Operators push an inspection camera around all day by one small handle on its front. Datum is the front face of the camera's bracket.

The handle plugs into two 10.2 mm holes, side by side, 55 mm between centres. They run straight back through 14 mm of metal, and nothing may come out behind, where the camera's wall is less than 1 mm away. An M4 screw enters each hole from below, 10 mm behind the datum, and must hold the handle. Between the holes sits the flush head of the camera's mounting screw.

In front there is room for 50 mm. Normal pushing is up to 20 N in any direction. Someone may lean on it with 100 N straight down, anywhere along its width. Hands, gloves and cleaning alcohol touch it daily, and these units are rented out, so it should still look decent after years. 100 a year.

A 10 mm rod with two bends does the whole job: a grip, two legs and no joints. I use 304 stainless with a satin finish. It has no coating for hands and alcohol to wear through.

The bar's centre stands 33.5 mm out, which leaves 28.5 mm behind it for fingers. Between the legs there is 45 mm, enough for two fingers. The bends have a centreline radius of 12 mm.

If all 100 N lands at one leg, the moment at the bracket's face is 3.4 N m. On a 10 mm rod, with a section modulus of 98 mm³, that is 34 MPa.

The legs run back exactly 14 mm, flush with the metal they sit in and clear of the camera. Each is cross-drilled and tapped M4, 10 mm behind the bracket's face, so the screws from below pull it firmly against its hole. With both screws out, the handle slides off and frees the camera's mounting screw.

The model, in CadQuery:

```python
"""Handle. The bracket's front lies on y = 0. The legs pass through it into the cradle, so the handle goes on after the camera screw."""

import cadquery as cq

ARM_T = 6
HANDLE_D, HANDLE_PITCH, HANDLE_OUT, HANDLE_R = 10, 55, 33.5, 12
CRADLE_T = 8
LEG_SCREW = ARM_T + CRADLE_T / 2

w, foot = HANDLE_PITCH / 2, ARM_T + CRADLE_T
path = (
    cq.Workplane("XY")
    .moveTo(-w, foot)
    .lineTo(-w, HANDLE_R - HANDLE_OUT)
    .tangentArcPoint((HANDLE_R - w, -HANDLE_OUT), relative=False)
    .lineTo(w - HANDLE_R, -HANDLE_OUT)
    .tangentArcPoint((w, HANDLE_R - HANDLE_OUT), relative=False)
    .lineTo(w, foot)
)
handle = cq.Workplane("XZ", origin=(-w, foot, 0)).circle(HANDLE_D / 2).sweep(path)
holes = (
    cq.Workplane("XY")
    .pushPoints([(x, LEG_SCREW) for x in (-w, w)])
    .circle(4 / 2)
    .extrude(HANDLE_D, both=True)
)

result = handle.cut(holes)
```
